Round the door opening of a -80 °C freezer the steel front flange must stay warm enough not to gather dew where the gasket seats, using liquid R-404A at about 45 °C and at most 28 bar. In mm as x/y/z from the centreline, the cabinet's front and the ground, the liquid comes from a 9.5 mm socket with its mouth at -60/60/330 and returns to one at -200/60/330, both facing up and 10 mm deep, through 14 mm holes in the cabinet's underside at z 435. The flange is 40 mm wide round a front of 1,030 mm by z 435 to 1980, its back is at y 1, and plastic channels 10 mm deep begin 42 mm in from the cabinet's edges; the space behind is filled with foam, stock tube is 6 m long, and 3,000 loops are needed a year.

Heat has to reach the flange by contact, so the tube lies against its back almost all the way round, with its middle line 28 mm in from the cabinet's edge. That puts it near the flange's inner, colder edge and still leaves 9 mm to the plastic channels.

I use 9.5 × 0.7 mm copper tube, which fits both sockets. At 28 bar the wall sees 2.8 × 8.1 / 1.4 = 16 MPa. The developed length is about 5.1 m, so one 6 m tube makes the whole loop and no joint is buried in the foam.

Both ends turn back from the flange and then down through the underside. The step back is only 54 mm between middle lines and has a bend at each end. A 20 mm bend radius fits, with 14 mm of straight tube between; a 30 mm radius would need 60 mm. Between the two ends, 180 mm of the lower flange is not touched by the tube.

The model, in CadQuery:

```python
"""Frame loop. The origin is the centre of the tube's inlet end, at -60/60/320 from the brief's datum; the axes are the same."""

import cadquery as cq

WIDTH, HEIGHT = 1030, 1980
DECK_TOP = 435
SKIN = 1
SIDE = WIDTH / 2
LARGE = (9.5, 0.7, 20)  # d, wall, bend
SOCKET = 10
DRIERS = ((-200, 60), (-370, 640))
LOOP_IN = (-60, 60)
DRIER_TOP = 330
LOOP_X, LOOP_Y, LOOP_LOW, LOOP_HIGH = SIDE - 28, SKIN + LARGE[0] / 2, DECK_TOP + 28, HEIGHT - 28

# warm liquid keeps the gasket's seat dry
FRAME_LOOP = [
    (*LOOP_IN, DRIER_TOP - SOCKET),
    (*LOOP_IN, LOOP_LOW),
    (LOOP_IN[0], LOOP_Y, LOOP_LOW),
    (LOOP_X, LOOP_Y, LOOP_LOW),
    (LOOP_X, LOOP_Y, LOOP_HIGH),
    (-LOOP_X, LOOP_Y, LOOP_HIGH),
    (-LOOP_X, LOOP_Y, LOOP_LOW),
    (DRIERS[0][0], LOOP_Y, LOOP_LOW),
    (*DRIERS[0], LOOP_LOW),
    (*DRIERS[0], DRIER_TOP - SOCKET),
]

d, wall, radius = LARGE
start = cq.Vector(*FRAME_LOOP[0])
path = cq.Wire.makePolygon([cq.Vector(*p) - start for p in FRAME_LOOP]).fillet(radius)

result = cq.Workplane("XY").circle(d / 2).circle(d / 2 - wall).sweep(path)
```
